A baby crib rocks sideways on two of these, one under each end, and also rolls on casters that can be removed. 40,000 are needed a year.

Positions are from the middle of the runner's flat top:
- Two post feet, each 22 mm wide, stand on it from 285 to 330 mm out. A 7 x 70 countersunk screw rises into each at 319 mm and needs 48 mm in the post.
- A caster goes under each foot, in a threaded bush: 12.5 mm outside its thread, 19 mm long, for an 11 mm hole, with a flange 15 mm across and 1 mm thick.
- The caster's mounting face is 62 mm above the floor. It swivels within a 39 mm radius, up to 47 mm high.
- On casters, the runner clears the floor by at least 25 mm.
- Rocking ends within 8 degrees each way, and the crib, evenly loaded, returns to level. It reaches 893 mm above the runner's top.
- Each post may bring 300 N.
- The crib must pass a 760 mm doorway.
- The works cannot bend or laminate wood.

Self-righting needs an arc whose centre is above the centre of mass. With an 1800 mm radius and a crib no more than 938 mm high on its runners, that always holds.

The runner is beech, 684 x 28 mm and 45 mm deep at the middle, routed from straight moulded strip with the grain along its length, then painted. Its tips are flat and 22 mm deep. They leave 48 mm of each screw in the post, seat the casters, and end the swing: their corners touch the floor at about 5 degrees.

On casters the arc's lowest point is 40 mm up. Where the caster's swivel circle reaches farthest in, the underside is still 59 mm high, clear of the caster.

At the end of the swing the far post acts 464 mm from the contact point. Its 300 N gives 139 Nm on a 38 mm depth, about 21 MPa.

The bush holes are 302 mm out, directly under the posts. The 28 mm thickness leaves only 7.7 mm of wood beside each bush, so that joint needs a pull-out test.

The part in CadQuery (millimetres):

```python
"""Runner."""

import math

import cadquery as cq

EDGE_R = 3
RUNNER_L, RUNNER_T, RUNNER_H, RUNNER_TIP_H = 684, 28, 45, 22
RUNNER_R, RUNNER_BLEND_R, RUNNER_CORNER_R = 1800, 60, 4
RUNNER_SCREW_Y = 319
CLEAR_D = 7.2
SINK_D = 10.5
CASTER_Y = 302
BUSH_PILOT = 11


def runner_outline():
    """A flat top on a rocking arc; the flat tips carry the casters and end the swing."""
    # each blend touches the flat tip at blend_x and the rocking arc at (arc_x, arc_z)
    centre_z = RUNNER_R - RUNNER_H
    drop = centre_z + RUNNER_TIP_H + RUNNER_BLEND_R
    blend_x = math.sqrt((RUNNER_R + RUNNER_BLEND_R) ** 2 - drop**2)
    ratio = RUNNER_R / (RUNNER_R + RUNNER_BLEND_R)
    arc_x, arc_z = blend_x * ratio, centre_z - drop * ratio
    return (
        cq.Workplane("XZ")
        .moveTo(-RUNNER_L / 2, 0)
        .lineTo(RUNNER_L / 2, 0)
        .lineTo(RUNNER_L / 2, -RUNNER_TIP_H)
        .lineTo(blend_x, -RUNNER_TIP_H)
        .tangentArcPoint((arc_x, arc_z), relative=False)
        .threePointArc((0, -RUNNER_H), (-arc_x, arc_z))
        .tangentArcPoint((-blend_x, -RUNNER_TIP_H), relative=False)
        .lineTo(-RUNNER_L / 2, -RUNNER_TIP_H)
        .close()
    )


runner = (
    runner_outline()
    .extrude(RUNNER_T / 2, both=True)
    .edges("|Y and (<X or >X)")
    .fillet(RUNNER_CORNER_R)
    .faces("<Y or >Y")
    .edges()
    .fillet(EDGE_R)
)

# the screws and casters go in from the underside of the tips
underside = cq.Workplane(cq.Plane((0, 0, -RUNNER_TIP_H), (1, 0, 0), (0, 0, -1)))
runner = (
    runner.copyWorkplane(underside)
    .pushPoints([(-RUNNER_SCREW_Y, 0), (RUNNER_SCREW_Y, 0)])
    .cskHole(CLEAR_D, SINK_D, 90, depth=RUNNER_H)
)
runner = (
    runner.copyWorkplane(underside)
    .pushPoints([(-CASTER_Y, 0), (CASTER_Y, 0)])
    .hole(BUSH_PILOT)
)

result = runner
```
